Two of these stand on a toy car's floor plate, one each side, and hold up a shelf with a solar panel. They also carry the rear axle. Heights are from the floor plate's top.

- The shelf's underside is at 37.75 mm.
- Both plates are 1.5 mm thick and have a slot 4.1 x 1.6 mm on the upright's centre line, long side fore and aft, to place it.
- A steel bracket at each end, 6.5 mm wide and 9 mm tall, is bolted on by an M2 screw 6.5 mm from the plate.
- The axle is 2 mm steel, at 12 mm, turning at up to 1,230 rpm.

There is 10 mm free fore and aft of the centre line at the foot, and 9 mm at the shelf. A hand on the panel puts 25 N down each upright, and the brackets keep both ends from tilting. Indoor and playground use; 60,000 a year.

Buckling sets the thickness. An ABS plate 1.5 mm thick, reckoned at 8 mm wide over the full 37.75 mm, holds π² x 2,200 x 2.25/37.75² = 34 N against 25 N. On the same count 1 mm gives only 10 N.

It is moulded flat. The foot is 16 mm wide and stays nearly that wide past the axle hole, then the sides taper to 8 mm at the top.

A tenon 4 mm wide at each end drops into the plates' slots, so a single screw per bracket can't let the upright swivel. It is 1.4 mm long, just short of the plate's far face, so the shoulders take the load and nothing sticks out.

The axle runs directly in a 2.2 mm hole. A toy's hours don't call for a bush, and the child has one piece fewer to lose. The two screw holes are 2.2 mm as well.

CAD program (build123d, mm):

```python
"""Upright. Lies flat, with the shoulders of its foot on y = 0, the floor plate's top. Names that end in _Z are heights from the ground."""

from build123d import *

REAR_TYRE_D = 36.5
MOTOR_D = 24
PLATE = 1.5  # wall of base, beam, uprights and carrier
DRAFT = 1
REAR_Z = REAR_TYRE_D / 2
DECK_Z = REAR_Z - MOTOR_D / 2  # the floor plate's top, or deck: the motor lies on it, with its shaft at axle height
M2_HOLE = 2.2
LONG_LEG_HOLE = 6.5  # a 6 mm socket passes the short leg's screw by 1 mm
UPRIGHT_TOP_Z = 44
UPRIGHT_FOOT_W = 16
UPRIGHT_TOP_W = 8
UPRIGHT_KNEE = 11  # the taper starts this far above the deck
UPRIGHT_R, UPRIGHT_KNEE_R = 1, 20
TENON_W, TENON_L, TENON_R = 4, 1.4, 0.5  # at foot and top of each upright
AXLE_HOLE = 2.2


def rounded(corners):
    """A sketch through corners (x, y, radius); a radius of 0 stays sharp."""
    with BuildSketch() as outline:
        with BuildLine():
            Polyline([(x, y) for x, y, _ in corners], close=True)
        make_face()
        for x, y, radius in corners:
            if radius:
                fillet(outline.vertices().sort_by_distance((x, y, 0))[0], radius)
    return outline.sketch


height = UPRIGHT_TOP_Z - DECK_Z
half = [
    (TENON_W / 2, -TENON_L, TENON_R), (TENON_W / 2, 0, 0),
    (UPRIGHT_FOOT_W / 2, 0, UPRIGHT_R), (UPRIGHT_FOOT_W / 2, UPRIGHT_KNEE, UPRIGHT_KNEE_R), (UPRIGHT_TOP_W / 2, height, UPRIGHT_R),
    (TENON_W / 2, height, 0), (TENON_W / 2, height + TENON_L, TENON_R),
]
with BuildPart() as upright:
    with BuildSketch(Plane.XY.offset(PLATE)):
        add(rounded(half + [(-x, y, r) for x, y, r in half[::-1]]))
    extrude(amount=-PLATE, taper=DRAFT)
    with Locations((0, LONG_LEG_HOLE), (0, height - LONG_LEG_HOLE)):
        Hole(M2_HOLE / 2)
    with Locations((0, REAR_Z - DECK_Z)):
        Hole(AXLE_HOLE / 2)  # plain bearing of the rear axle

result = upright.part
```
